Carries a driven wheel by which an inspection rig rides on a live conductor. Datum: axle centre; "behind" is toward the rig.
- Wheel 92 x 60 mm, hub 77 mm long. Shaft 8 mm in two 22 x 7 mm bearings.
- Gearmotor on one side, at the other end of the rig on the other: M4 at 32 behind and 13 ahead, 14 up and down.
- Frame face 86 behind: M5 at 7.5 and 31.5 up, 22 either side.
- Deck, black anodised, underside 47 up: M4 at 60 behind, 20 either side.
- Lifting tube, painted, 15.875 mm, upright, 70 behind; its end 3 up, M5 cross bolt 39 up.
- Earthing brush from below: M4 at 60 behind, 22 either side, face 8 below.
- Load: 294 N up at the axle. Brush, tube and deck must be joined electrically.
- 200 a year, one design for both ends.

So many faces meet at right angles here that one milled block of 6061 is simpler than a bolted set. It stays bare, because current from the brush must pass through it to deck and lifting tube. That alone doesn't join them, as the deck's anodising and the tube's paint insulate. Before assembly, the deck must be bared where it lies on the block, and the tube over its lowest 44 mm, and both joints coated with electrical joint compound.

The cheeks are 78 mm apart, 0.5 mm clear of the hub at each end. They are 9 mm thick: 7 mm for the bearing, pressed in from outside, and a 2 mm shoulder behind it. Strength doesn't decide this; 147 N a cheek at 42 mm bends a 9 x 40 mm section with under 3 MPa.

Both cheeks have the four M4 threads, so the motor fits either side and one design serves both ends.

Behind the wheel, with 6 mm to spare, the block narrows from 96 to 64 mm and rises to the deck. This root holds the lifting tube in a 16 mm bore, 44 mm deep, so the cross bolt only has to keep it from pulling out. The load's 25 N m at the frame puts about 320 N on each lower M5 screw.

The model, in build123d:

```python
"""Wheel fork. The axle is y."""

from build123d import *

X, Y, Z = Vector(1, 0, 0), Vector(0, 1, 0), Vector(0, 0, 1)
SIDES = (1, -1)
ON_BASE = (Align.CENTER, Align.CENTER, Align.MIN)
PITCH = {2: 0.4, 3: 0.5, 4: 0.7, 5: 0.8, 6: 1, 8: 1.25, 10: 1.5, 12: 1.75}
TAP_DRILL = {2: 1.6, 3: 2.5, 4: 3.3, 5: 4.2, 6: 5, 8: 6.8}
CLEAR = {2: 2.4, 3: 3.4, 4: 4.5, 5: 5.5, 6: 6.6, 8: 9}
LEAD_IN = 0.5
SEAT_PRESS = 0.02
FRAME_X, FRAME_T = 197, 12  # inner face
THROAT_Z = 1120
DECK_Z = 1175
WHEEL_X = 295
WHEEL_Z = 1128
WHEEL_D = 92
FORK_X = FRAME_X + FRAME_T - WHEEL_X  # the wheel fork's root face, from the axle
FORK_GAP, FORK_W, FORK_ROOT_W, FORK_SCREWS, FORK_DECK_SCREWS = 78, 96, 64, (22, 12), (-60, 20)
BRUSH_X = -60
BRUSH_SCREW_Y = 22
FORK_SEAT, FORK_SEAT_L = 22 - SEAT_PRESS, 7  # bearing 608
CRAWL_SCREWS = [(-32, 14), (-32, -14), (13, 14), (13, -14)]
BAIL_X = 225
BAIL_BOLT = 39


def corners(half, middle=(0, 0)):
    return [(middle[0] + a * half[0], middle[1] + b * half[1]) for a in SIDES for b in SIDES]


def both_sides(half):
    """An outline from its half at +y."""
    return [*half, *[(p[0], -p[1], *p[2:]) for p in reversed(half)]]


def level(points, z):
    return [(p[0], p[1], z) for p in points]


def place(origin, z_dir=Z, x_dir=None):
    return Plane(origin, x_dir=x_dir, z_dir=z_dir).location


def outline(points, plane=Plane.XY):
    """A sketch through corners (x, y) or (x, y, radius)."""
    if sum(a[0] * b[1] - a[1] * b[0] for a, b in zip(points, points[1:] + points[:1])) < 0:
        points = points[::-1]
    with BuildSketch(plane) as sketch:
        Polygon(*[p[:2] for p in points], align=None)
        for x, y, r in (p for p in points if len(p) > 2):
            fillet(sketch.vertices().sort_by_distance((x, y, 0))[0], r)
    return sketch.sketch


def oblong(x0, x1, y0, y1, r=None):
    return [(x, y, r) if r else (x, y) for x, y in ((x0, y0), (x1, y0), (x1, y1), (x0, y1))]


def pad(points, start, end, plane=Plane.XY, mode=Mode.ADD):
    """Extrudes an outline from start to end along the plane's normal."""
    extrude(outline(points, plane.offset(start)), end - start, dir=plane.z_dir, mode=mode)


def pocket(points, start, end, plane=Plane.XY):
    pad(points, start, end, plane, Mode.SUBTRACT)


def boss(points, along, d, length, mode=Mode.ADD):
    with Locations(*[place(p, along) for p in points]):
        Cylinder(d / 2, length, align=ON_BASE, mode=mode)


def drill(points, along, d, depth):
    boss(points, along, d, depth, Mode.SUBTRACT)


def tap(points, along, d, depth):
    """Blind threads, drilled three pitches deeper."""
    drill(points, along, d, depth)
    drill(points, along, TAP_DRILL[d], depth + 3 * PITCH[d])


def seat(at, along, d, depth, lead=LEAD_IN):
    """A bore with a lead-in at its mouth."""
    drill([at], along, d, depth)
    with Locations(place(at, along)):
        Cone(d / 2 + lead, d / 2, lead, align=ON_BASE, mode=Mode.SUBTRACT)


FORK_BOLTS = corners(FORK_SCREWS, (0, (THROAT_Z + DECK_Z) / 2))
FORK_TOP, FORK_LOW, FORK_CHEEK, BAIL_FOOT = DECK_Z - WHEEL_Z, THROAT_Z - WHEEL_Z, 20, 3

w, root, h, back = FORK_W / 2, FORK_ROOT_W / 2, FORK_CHEEK, -WHEEL_D / 2 - 6
with BuildPart() as fork:
    pad([(FORK_X, FORK_LOW), (back, FORK_LOW, 9), (-42, -h, 6), (h, -h, 7), (h, h, 7), (-38, h, 10), (back, FORK_TOP, 4), (FORK_X, FORK_TOP)], -w, w, Plane.XZ)
    pad(both_sides([(h, w), (back + 2, w, 10), (back - 9, root, 7), (FORK_X, root)]), -h, FORK_TOP, mode=Mode.INTERSECT)
    pocket(oblong(back, 40, -FORK_GAP / 2, FORK_GAP / 2, 10), -h, FORK_TOP)
    for s in SIDES:
        seat((0, s * w, 0), -Y * s, FORK_SEAT, FORK_SEAT_L)
    drill([(0, -w, 0)], Y, 19, FORK_W)
    seat((BAIL_X - WHEEL_X, 0, FORK_TOP), -Z, 16, FORK_TOP - BAIL_FOOT)
    drill([(BAIL_X - WHEEL_X, -w, BAIL_BOLT)], Y, CLEAR[5], FORK_W)
    drill([(x, -w, z) for x, z in CRAWL_SCREWS], Y, 4, FORK_W)
    tap([(FORK_X, y, z - WHEEL_Z) for y, z in FORK_BOLTS], X, 5, 10)
    tap(level(both_sides([FORK_DECK_SCREWS]), FORK_TOP), -Z, 4, 11)
    tap([(BRUSH_X, s * BRUSH_SCREW_Y, FORK_LOW) for s in SIDES], Z, 4, 10)

result = fork.part
```
